Counterweight for a three-wheeled forklift, stacked two layers deep on each side of the drive wheel. Sizes are x from the truck's centreline and y back from the nose.

- At least 100 kg per piece, within 76.5 mm of height.
- The drive unit swivels within 220 mm of x 0, y 380.
- Side walls: inner faces at x 576, starting at y 220. Rear wall at y 660.
- The front skirt's inner face is an arc of 1,475 mm radius about x 0, y 1,500. It then turns a corner of 95 mm radius about x 495, y 212.
- A scanner at x 0, y 68 looks through this layer; its last ray meets the skirt at x 492, y 109. Nothing may stand in front of that ray.
- M20 bolts pass down at x 330, y 300 and x 300, y 610.
- The pieces go in from the front, between the finished walls. Stops reach 2 m/s².
- 120 a year, for right and left.

The room is fixed, so density counts. Steel plate holds more mass than cast iron or concrete in the same space, and 120 pieces a year don't ask for a pattern. I flame cut them from 76.2 mm S235 plate and drill them in a jig.

The inner edge runs straight at x 228, 8 mm clear of the swivelling drive. The rear edge is at y 655. Along the side wall the slab is cut back to x 574, which leaves 2 mm to slide it in. The front follows the skirt, then is cut off along a line behind the scanner's last ray. At the slab's front corner, x 475, it clears the ray by 6.2 mm. A flame-cut edge this thick can be 2 mm out and the bolt holes let the slab sit 2 mm forward, which leaves 2.2 mm. A line 6 mm further forward would add about 0.8 kg of ballast, but it would clear the ray by only 0.4 mm, and the same errors would put the slab 3.6 mm into the ray.

About 1,865 cm² of plate remains, and 1,865 x 7.62 cm³ x 7.85 g is about 112 kg.

The two bolt holes are 24 mm for M20, since several slabs and the floor must line up. The outline has no top or bottom side, so the same slab turned over fits the left.

CAD program (build123d, mm):

```python
"""Ballast slab."""

import math
from build123d import *

def sin(a):
    return math.sin(math.radians(a))


def cos(a):
    return math.cos(math.radians(a))


def tan(a):
    return math.tan(math.radians(a))


SKIRT_T = 4.76
WALL_T = 19.05
SLAB_T = 76.2
PITCH = {3: 0.5, 4: 0.7, 5: 0.8, 6: 1, 8: 1.25, 10: 1.5, 12: 1.75, 16: 2, 20: 2.5}
CLEARANCE = {3: 3.4, 4: 4.5, 5: 5.5, 6: 6.6, 8: 9, 10: 11, 12: 13.5, 16: 17.5, 20: 22}
HALF = 615
NOSE_R, NOSE_ANGLE, CORNER_R = 1500, 20, 120
CORNER_X = HALF - CORNER_R
CORNER_Y = NOSE_R - (NOSE_R - CORNER_R) / cos(NOSE_ANGLE) + CORNER_X * tan(NOSE_ANGLE)
FRAME_INSET = 20
FRAME_X = HALF - FRAME_INSET
INSIDE_X = FRAME_X - WALL_T
SKIRT_BACK = FRAME_INSET + SKIRT_T
SIDE_FRONT = 220
DECK_INSET = 27
BALLAST_X, BALLAST_REAR = 228, 655
BALLAST_BOLTS = ((330, 300), (300, 610))
SKIRT_SEAM = 11.5
SKIRT_SCREW_OFFSET, CORNER_SCREW_ANGLE = 1.7, 75
SLOT_ANGLE = 19.5
SCANNER_Y = 68
RAY_MARGIN = 6  # for the flame-cut edge and the play round the bolts
LOW = (Align.CENTER, Align.CENTER, Align.MIN)
FAR = 4000


def rounded(corners):
    """A closed outline through (x, y) or (x, y, radius)."""
    with BuildSketch() as outline:
        with BuildLine():
            FilletPolyline([c[:2] for c in corners], radius=[c[2] if len(c) > 2 else 0 for c in corners], close=True)
        make_face()
    return outline.sketch


def prism(sketch, low, high, plane=Plane.XY, mode=Mode.ADD):
    """Extrudes a sketch between two levels of a plane."""
    extrude(plane.offset(low) * sketch, amount=high - low, dir=plane.z_dir, mode=mode)


def turned(profile, mode=Mode.ADD):
    """Revolves (radius, z) points about z."""
    revolve((Plane.XZ * rounded(profile)).faces(), axis=Axis.Z, mode=mode)


def post(d, low, high, at=((0, 0),), mode=Mode.ADD):
    with Locations(*[(x, y, low) for x, y in at]):
        Cylinder(d / 2, high - low, align=LOW, mode=mode)


def block(x, y, low, high, at=((0, 0),), mode=Mode.ADD):
    with Locations(*[(u, v, low) for u, v in at]):
        Box(x, y, high - low, align=LOW, mode=mode)


def holes(d, at):
    """Holes right through, along z."""
    post(d, -FAR, FAR, at, Mode.SUBTRACT)


def blind_taps(d, depth, places):
    """Blind threads, with the tap drill three pitches deeper."""
    core, floor = (d - PITCH[d]) / 2, depth + 3 * PITCH[d]
    with BuildPart() as tap:
        turned([(0, 1), (d / 2, 1), (d / 2, -depth), (core, -depth), (core, -floor), (0, -floor - core * tan(31))])
    with Locations(*places):
        add(tap.part, mode=Mode.SUBTRACT)


def facing(at, normal, x_dir=None):
    return Plane(at, x_dir=x_dir, z_dir=normal).location


def nose_y(x, inset):
    """The flanks of the nose, before they are rounded."""
    return NOSE_R - (NOSE_R - inset) / cos(NOSE_ANGLE) + abs(x) * tan(NOSE_ANGLE)


def nose(inset, rear):
    """The line round the front of the body, so far inside the doors, from the left side to the right."""
    x = HALF - inset
    corner = (nose_y(x, inset), CORNER_R - inset)
    return [(-x, rear), (-x, *corner), (0, nose_y(0, inset), NOSE_R - inset), (x, *corner), (x, rear)]


def on_nose(angle, inset, z):
    """A place on the nose arc, z pointing out, x toward the right."""
    r = NOSE_R - inset
    return facing((r * sin(angle), NOSE_R - r * cos(angle), z), (sin(angle), -cos(angle), 0), (cos(angle), sin(angle), 0))


def on_corner(angle, inset, z):
    """A place on a corner of the nose; negative angles are on the left."""
    r = CORNER_R - inset
    return facing((math.copysign(CORNER_X, angle) + r * sin(angle), CORNER_Y - r * cos(angle), z), (sin(angle), -cos(angle), 0), (cos(angle), sin(angle), 0))


def skirt_screws(inset, z, sides=(1, -1)):
    angles = (SKIRT_SEAM - SKIRT_SCREW_OFFSET, SKIRT_SEAM + SKIRT_SCREW_OFFSET)
    return [place for s in sides for place in (*[on_nose(s * a, inset, z) for a in angles], on_corner(s * CORNER_SCREW_ANGLE, inset, z))]


def floor_outline(inset, rear):
    """A plate that follows the nose and then runs between the side plates."""
    return rounded([(-INSIDE_X, rear), (-INSIDE_X, SIDE_FRONT), *nose(inset, SIDE_FRONT), (INSIDE_X, SIDE_FRONT), (INSIDE_X, rear)])


t = SLAB_T
skirt = False

with BuildPart() as slab:
    prism(floor_outline(SKIRT_BACK if skirt else DECK_INSET + 8, BALLAST_REAR), -t / 2, t / 2)
    split(bisect_by=Plane.YZ.offset(BALLAST_X))
    block(10, 2 * BALLAST_REAR, -t, t, [(INSIDE_X + 3, SIDE_FRONT - 2 + BALLAST_REAR)], Mode.SUBTRACT)  # room to slide in
    block(60, 10, -t, t, [(INSIDE_X + 28, SIDE_FRONT + 3)], Mode.SUBTRACT)
    holes(CLEARANCE[20] + 2, BALLAST_BOLTS)
    if skirt:
        blind_taps(8, 18, skirt_screws(SKIRT_BACK, 0, (1,)))
    else:  # cut back behind the scanner's last ray
        end = on_nose(SLOT_ANGLE, SKIRT_BACK, 0).position
        prism(rounded([(0, 0), (end.X, 0), (end.X, end.Y + RAY_MARGIN), (0, SCANNER_Y + SKIRT_T + RAY_MARGIN)]), -t, t, mode=Mode.SUBTRACT)

result = slab.part
```
